We need the top cover of a small camera quadcopter, 50,000 a year, light and cheap. Datum: the power button's axis, on the frame's flat deck.

- Deck half width: 17 mm at 61 forward, 29 at 44.5, 33 from 32.5 to 12.5, 25.5 from 0.5 forward to 65.5 aft, 17.5 at 92.5 aft. The frame's sides drop 9 mm below it. The widths are those at their foot; they lean in by 0.2 mm, and the deck's edge has a 0.7 mm chamfer.
- The front arms' shoulders widen the deck, level with it, from 32 forward to 2 aft. Their rear edge slants forward from there, 8 for every 10 outward.
- From 45.5 forward the seat slopes down, to 7.5 below the deck at 62 forward.
- Four 1.9 mm holes, reached from below, each in a 4.1 mm round recess: 33.5 forward and 58.5 aft, 20 to each side. Each recess is a ring on the deck, 6.4 across and 0.8 high, with its floor level with the deck.
- Button: 10 mm across, top 16 above the deck. Its 12.4 mm flange comes up to 13.2.
- Plugs and leads reach 10 up at 15 to each side and 5 up at 21, from 2 to 35 aft.
- Propeller blades pass 18 up over the nose's sides.
- Folded, the arms bring their motor pods to 27 from the middle, at 17.5 and 47.5 aft and up to 1 above the deck. Their blades then lie about 16.5 up over the middle.

Hands grip it, and the 170 g aircraft may land on it.

The cover carries no flight load, so it is a thin ABS shell, injection moulded, with a wall of 0.9 to 1.1 mm. Long creases beside a raised ridge stiffen the skin, and the ridge also makes the height for the button.

Four bosses run down from the roof into the deck's recesses. They are 3.8 mm across at the end, against 4.1, so they also place the cover. Each has a 1.35 mm pilot for a 1.7 mm self-tapping screw from below; no screw shows on top. The screws need only 5 mm of depth, and the rear pilots have that. Above such pilots the two front bosses would be solid, 4 mm thick for nearly 4 mm, and would leave sink marks in the 1 mm roof. Their pilots are therefore 8 mm deep, which leaves about 1.8 mm of plastic over them. At the rear the roof is lower, and 8 mm would break through it.

The button's hole is 10.6 mm, 0.3 mm clear all round. A shallow dish leads the finger in, and a collar under it thickens the roof where the dish cuts into it. It ends 0.5 mm above the button's flange.

The rim is long and thin between the screws. Two tabs therefore hang 6 mm below it at the waist, with ribs about half a millimetre off the frame's sides, so a squeeze can't push the rim far sideways.

The part in CadQuery (millimetres):

```python
"""The top cover, in the aircraft's axes: nose to -x, z up. The brief's datum, the button's axis on the deck, is at x = -32.5, y = 0, z = 52.5."""

import math
import cadquery as cq

WALL = 0.9
ROOT = WALL / 2
PLAY = 0.2
PILOT = 1.35
BOSS = 3.8
DECK = 52.5
KEEL = 29.2
TAIL = 60
WAIST = 25.5
SHELL_SCREWS = [(x, side * 20) for x in (-66, 26) for side in (1, -1)]
CANOPY = [(-97, 55, 12, 54.4, 12.8, 51, 14.6, 46.5, 15.8),
          (-87, 59.7, 14.3, 58.8, 16, 55.2, 21.3, 50.4, 23),
          (-77, 63, 19, 60.7, 21.5, 58.4, 28, 55, 30),
          (-65, 65.2, 27, 60, 28.8, 57.8, 32.2, 55.6, 33.7),
          (-55, 66.3, 20.5, 62.2, 22.5, 59.6, 32, 56.2, 34.2),
          (-45, 67, 12, 65.4, 13.9, 62.9, 26.3, 59.5, 34.4),
          (-37, 67.6, 10.5, 66.3, 12.3, 63.8, 20.8, 62.1, 32),
          (-28, 68, 10.3, 66.7, 12.1, 64.2, 20, 62.8, 26.6),
          (-10, 68.3, 10.2, 67, 12, 64.5, 19.5, 63.2, 26.2),
          (10, 67.3, 10.2, 66, 12, 63.5, 19.3, 62.3, 26.2),
          (31, 64.4, 10.6, 63.2, 12.4, 60.8, 19.7, 59.7, 26.2),
          (45, 61, 11.5, 60, 13.2, 57.7, 19, 56.7, 22.7),
          (62, 55.4, 12.5, 54.8, 13.8, 53.6, 16, 53.1, 17.3)]
CANOPY_NOSE, CANOPY_CHIN, BROW_X, BROW_Z, RIM_KNEE, TAIL_RAKE = -94.5, 45, -86.5, 60, -78, 0.8
CREASE, INNER_CREASES, OUTER_CREASES = 0.35, (0, 2), (1,)  # inside corners blend over this length: under ridge and shoulder, and outside at the foot of the step
CLIP_X, CLIP_Y, CLIP_LENGTH, CLIP_Z = -30.5, 29.5, 6, (46.5, 54.3)
BUTTON_X = -32.5
BUTTON_D = 10
BUTTON_TOP = 68.5
DISH_D, DISH_FOOT = 15.3, 67.2  # the dish round it: its cone's diameter level with the button's top, and its foot
BUTTON_FLANGE = (65.7, 12.4)  # height and diameter


def tan(degrees):
    return math.tan(math.radians(degrees))


def drafted(x0, x1, y0, y1, z0, z1, draft=1):
    """A block from z0 that narrows toward z1."""
    length, width, inset = abs(x1 - x0), abs(y1 - y0), abs(z1 - z0) * tan(draft)
    return (
        cq.Workplane("XY", origin=((x0 + x1) / 2, (y0 + y1) / 2, z0))
        .rect(length, width)
        .workplane(offset=z1 - z0)
        .rect(length - 2 * inset, width - 2 * inset)
        .loft(ruled=True)
    )


def pillar(d, x, y, z0, z1, draft=0.6):
    """A round boss or hole, d across at z0, that narrows toward z1."""
    r0, r1 = d / 2, d / 2 - abs(z1 - z0) * tan(draft)
    bottom, top = (r0, r1) if z1 > z0 else (r1, r0)
    cone = cq.Solid.makeCone(bottom, top, abs(z1 - z0), cq.Vector(x, y, min(z0, z1)), cq.Vector(0, 0, 1))
    return cq.Workplane(obj=cone)


def lead_in(d, x, y, z, way, size=0.3):
    """The chamfer at the mouth of a hole that runs that way from z."""
    return pillar(d + 2 * size, x, y, z, z + way * (size + 0.05), 45)


def across(points, width):
    """An outline in x and z, extruded along y."""
    return cq.Workplane("XZ").polyline(points).close().extrude(width / 2, both=True)


def blend(rows, x):
    """The row at x, on curves that pass through the rows and never overshoot them."""
    k = max(i for i in range(len(rows) - 1) if rows[i][0] <= x + 1e-9)
    rate = lambda i, n: (rows[i + 1][n] - rows[i][n]) / (rows[i + 1][0] - rows[i][0])

    def slope(i, n):
        p, q = rate(max(i - 1, 0), n), rate(min(i, len(rows) - 2), n)
        return 2 * p * q / (p + q) if p * q > 0 else 0
    h = rows[k + 1][0] - rows[k][0]
    t = (x - rows[k][0]) / h
    return [(1 + 2 * t) * (1 - t) ** 2 * rows[k][n] + t * (1 - t) ** 2 * h * slope(k, n) + t * t * (3 - 2 * t) * rows[k + 1][n] + t * t * (t - 1) * h * slope(k + 1, n) for n in range(len(rows[0]))]


def steps(rows, count):
    return [rows[0][0] + (rows[-1][0] - rows[0][0]) * k / count for k in range(count + 1)]


def rim_height(x):
    return min(DECK, CANOPY_CHIN + (x - CANOPY_NOSE) * (DECK - CANOPY_CHIN) / (RIM_KNEE - CANOPY_NOSE))


def rim_line(reach):
    """The canopy's rim from the side: level on the deck, and dropping to the chin."""
    return [(-reach, rim_height(-100)), (-100, rim_height(-100)), (RIM_KNEE, DECK), (reach, DECK)]


def canopy_section(x, inset):
    _, crown, *row = blend(CANOPY, x)
    x0, x1 = max(x - 2, CANOPY[0][0]), min(x + 2, CANOPY[-1][0])
    before, after = blend(CANOPY, x0)[2:], blend(CANOPY, x1)[2:]
    inward = [inset * math.hypot(1, (b - a) / (x1 - x0)) for a, b in zip(before, after)]
    drop, rim, low = 1.12 * inset, row[6] - inward[6], min(rim_height(x) + 1, row[5] - 1.2)
    side = [(row[n] - share * inward[n], row[n + 1] - drop) for n, share in ((0, 0.45), (2, 0.45), (4, 0.6))]
    side += [(rim, low - 0.6 * inset), (rim + 0.8, KEEL + 6 - inset)]
    left, right = [cq.Vector(x, -y, z) for y, z in side], [cq.Vector(x, y, z) for y, z in side]
    ring = [*right, *left[::-1]]
    roof = cq.Edge.makeThreePointArc(left[0], cq.Vector(x, 0, crown - drop), right[0])
    sides = [roof, *[cq.Edge.makeLine(a, b) for a, b in zip(ring, ring[1:])]]
    creases = INNER_CREASES if inset == WALL else () if inset else OUTER_CREASES
    return eased(sides, {k for n in creases for k in (n, len(ring) - 1 - n)})


def eased(sides, corners):
    """A closed wire, of an arc and then lines, whose sides blend into the next at those corners."""
    cut = lambda side, corner: CREASE / side.Length() * (corner % len(sides) in corners)
    ends = [(side.positionAt(cut(side, k - 1)), side.positionAt(1 - cut(side, k))) for k, side in enumerate(sides)]
    chain = []
    for k, (start, end) in enumerate(ends):
        if k == 0:
            chain.append(cq.Edge.makeThreePointArc(start, sides[0].positionAt(0.5), end))
        else:
            chain.append(cq.Edge.makeLine(start, end))
        if k in corners:
            following = ends[(k + 1) % len(ends)][0]
            chain.append(cq.Edge.makeBezier([end, sides[k].endPoint(), following]))
    return cq.Wire.assembleEdges(chain)


def canopy_skin(inset=0):
    skin = cq.Workplane(obj=cq.Solid.makeLoft([canopy_section(x, inset) for x in steps(CANOPY, 36)]))
    rake, back = (BROW_X - CANOPY_NOSE) / (BROW_Z - CANOPY_CHIN), 1.15 * inset
    nose = [(CANOPY_NOSE + back + rake * (z - CANOPY_CHIN), z) for z in (KEEL, 75)]
    tail = [(TAIL + 0.3 - 1.3 * inset - TAIL_RAKE * (z - DECK), z) for z in (KEEL, 75)]
    return (
        skin
        .cut(across([*nose, (-120, 75), (-120, KEEL)], 100))
        .cut(across([*tail, (100, 75), (100, KEEL)], 100))
    )


def canopy_bosses():
    # A collar under the button's dish, and bosses for the four screws from below
    bosses = pillar(DISH_D, BUTTON_X, 0, BUTTON_TOP, BUTTON_FLANGE[0] + 0.5, draft=10)
    for x, y in SHELL_SCREWS:
        bosses = bosses.union(pillar(BOSS + 0.3, x, y, BUTTON_TOP, DECK))
    return bosses.intersect(canopy_skin(WALL / 2))


def boss_roots(x, y):
    """Picks the edges where the bosses at x, and y to either side, meet the roof."""
    def picked(edge):
        middle = edge.positionAt(0.5)
        near = abs(middle.x - x) < BOSS and abs(abs(middle.y) - abs(y)) < BOSS
        return near and DECK + 1 < middle.z < BUTTON_TOP and edge.geomType() != "LINE"
    return picked


canopy = canopy_skin().cut(across([*rim_line(120), (120, 0), (-120, 0)], 100))
for side in (1, -1):  # tabs beside the frame's front shoulders
    x0, x1 = CLIP_X - CLIP_LENGTH / 2, CLIP_X + CLIP_LENGTH / 2
    canopy = canopy.union(drafted(x0, x1, side * 22, side * CLIP_Y, DECK, CLIP_Z[1], draft=6))
    canopy = canopy.union(drafted(x0 + 1, x1, side * (CLIP_Y - 1.3), side * CLIP_Y, DECK, CLIP_Z[0]))
canopy = canopy.cut(canopy_skin(WALL))
for side in (1, -1):  # ribs that back the tabs against the frame
    canopy = canopy.union(drafted(CLIP_X + 0.6, CLIP_X + 2, side * (WAIST + 0.3), side * (CLIP_Y - 0.5), DECK + 0.5, CLIP_Z[0], draft=0.6))
canopy = canopy.union(canopy_bosses())
for x, y in SHELL_SCREWS[::2]:
    canopy = canopy.edges().filter(boss_roots(x, y)).fillet(ROOT)
for x, y in SHELL_SCREWS:  # the front bosses are longer, and their pilots deeper, against sink marks in the roof
    pilot = cq.Workplane("XY", origin=(x, y, DECK)).circle(PILOT / 2).extrude(8 if x < 0 else 5)
    canopy = canopy.cut(pilot).cut(lead_in(PILOT, x, y, DECK, 1))
canopy = canopy.cut(pillar(BUTTON_D + 2 * PLAY + 0.2, BUTTON_X, 0, BUTTON_TOP + 1, DECK))
canopy = canopy.cut(pillar(DISH_D, BUTTON_X, 0, BUTTON_TOP, DISH_FOOT, 62))

result = canopy
```
